The fixed end of a cable chain stands beside a machine post, and its leads need cover below it. Design the piece that does both.

Heights are from the floor:
- The chain's foot is at 1,530 mm. The chain is 60 mm wide and 28 mm deep.
- Its end bracket, 4 mm thick, lies against the side that faces away from the post. Two 4.2 × 9.5 mm tapping screws hold it, 28 mm apart and 20 mm below the foot.
- Two 30 mm square steel stays reach out from the post at 760 and 1,450 mm. They end 85 mm from the post's face, and your piece is welded to them.
- A 16 mm cable and an 8 mm air hose come in from below at about 650 mm, through a bought rubber bush that will be chosen to suit.

The chain moves with every lift and tugs lightly at its foot. Thirty a year, in a damp hall.

Rectangular tube is already the closed channel that the leads need, and it is stiff enough to stand on two stays. I saw 60 × 30 × 2 mm S235 tube to 875 mm, so it runs from 655 mm up to the chain's foot at 1,530 mm.

The section matches the chain: 60 mm across its width, and 30 mm against its depth of 28 mm, so the chain stands on the tube's end without overhanging. Inside there is 56 × 26 mm. The 16 mm cable and 8 mm hose lie side by side with room to pull them through.

The bracket's two screws go into M4 threads in the 2 mm wall, drilled 3.3 mm in a jig and tapped. No nut has to be reached inside the tube. The points of the 9.5 mm tapping screws would stand 9.5 − 4 − 2 = 3.5 mm into it, where they can cut the cable and the hose as the chain tugs. So I ask the chain's designer to hold the bracket with two M4 × 6 mm machine screws instead, set with medium threadlocker. Bracket and wall take up 4 + 2 = 6 mm, so these end flush with the inside of the wall. The lower end is left square for the bush, which keeps the leads off the sawn edge. The tube is welded to its stays and painted with the post.

CAD program (CadQuery, mm):

```python
"""Cable duct. z = 0 is its lower end, 655 above the floor; the post lies toward +x."""

import cadquery as cq

TRACK_THREAD = 4  # M4, drawn at its full diameter: drill 3.3 and tap
DUCT = (30, 60)
DUCT_Z = (655, 1530)
TRACK_SCREWS = [(y, -20) for y in (-14, 14)]  # y, and z from the upper end


def hollow(w, h, wall, length):
    """Cold-formed hollow section, EN 10219."""
    outer = cq.Workplane("XY").rect(w, h).extrude(length).edges("|Z").fillet(2 * wall)
    inner = (
        cq.Workplane("XY")
        .rect(w - 2 * wall, h - 2 * wall)
        .extrude(length)
        .edges("|Z")
        .fillet(wall)
    )
    return outer.cut(inner)


part = hollow(*DUCT, 2, DUCT_Z[1] - DUCT_Z[0])
holes = (
    cq.Workplane("YZ", origin=(-DUCT[0] / 2, 0, DUCT_Z[1] - DUCT_Z[0]))
    .pushPoints(TRACK_SCREWS)
    .circle(TRACK_THREAD / 2)
    .extrude(2)
)

result = part.cut(holes)
```
